Water splashed round a basin faucet must not run down through the basin's holes. Something has to seal between the faucet's body and the deck. Take the midpoint between the two outer holes as datum.

- The body's rim is a slot shape, 144.6 × 43 mm overall, with round ends centred 50.8 mm either side of the datum. The rim is 3 mm wide.
- At those two centres, round bosses 22 mm across reach down into the basin's holes.
- The basin's holes there may be as large as 35 mm.
- A 4.8 mm lift rod may pass upright, 5 mm behind the datum.
- Two nuts below the deck press the body down.
- The seal should hardly show, and should stay on the body while the fitter lowers it in.
- Cold or warm splashes and cleaning agents, no pressure.
- 60,000 a year.

A flat rubber sheet does this without a mould, so the gasket is die cut from 1.5 mm EPDM, which stands water and cleaners. Clamped, it is meant to lose 0.3 mm, or 20%, which takes up small unevenness in the deck.

Its outline lies 0.8 mm inside the rim, so only a thin shadow line shows, and 2.2 mm of rim still bears on it all round. At 41.4 mm wide it laps a centred 35 mm hole by 3.2 mm each side. That is not much, so the fitter has to centre the faucet.

The two round holes are 21.8 mm, slightly tight on the bosses, and the gasket clings there during fitting. For the rod I cut an 18 × 8 mm slot across the middle. It is symmetrical, so the gasket can go on either way round.

The model, in OpenSCAD:

```openscad
// Base gasket.

$fn = 96;

CENTRES = 101.6;
VALVES = [[-CENTRES / 2, 0], [CENTRES / 2, 0]];
BASE_R = 21.5;
BOSS_D = 22;
SEAL_INSET = 0.8;
SEAL_T = 1.5;
SEAL_HOLE = BOSS_D - 0.2;  // it clings to the bosses,
SEAL_SLOT = [18, 8];       // and passes a lift rod either way round

SEAL_W = 2 * (BASE_R - SEAL_INSET);

// Round-ended slot along x, size = [overall length, width]
module slot(size) {
    hull()
        for (side = [-1, 1])
            translate([side * (size[0] - size[1]) / 2, 0])
                circle(d = size[1]);
}

linear_extrude(SEAL_T)
    difference() {
        slot([CENTRES + SEAL_W, SEAL_W]);
        rotate(90) slot(SEAL_SLOT);
        for (p = VALVES)
            translate(p) circle(d = SEAL_HOLE);
    }
```
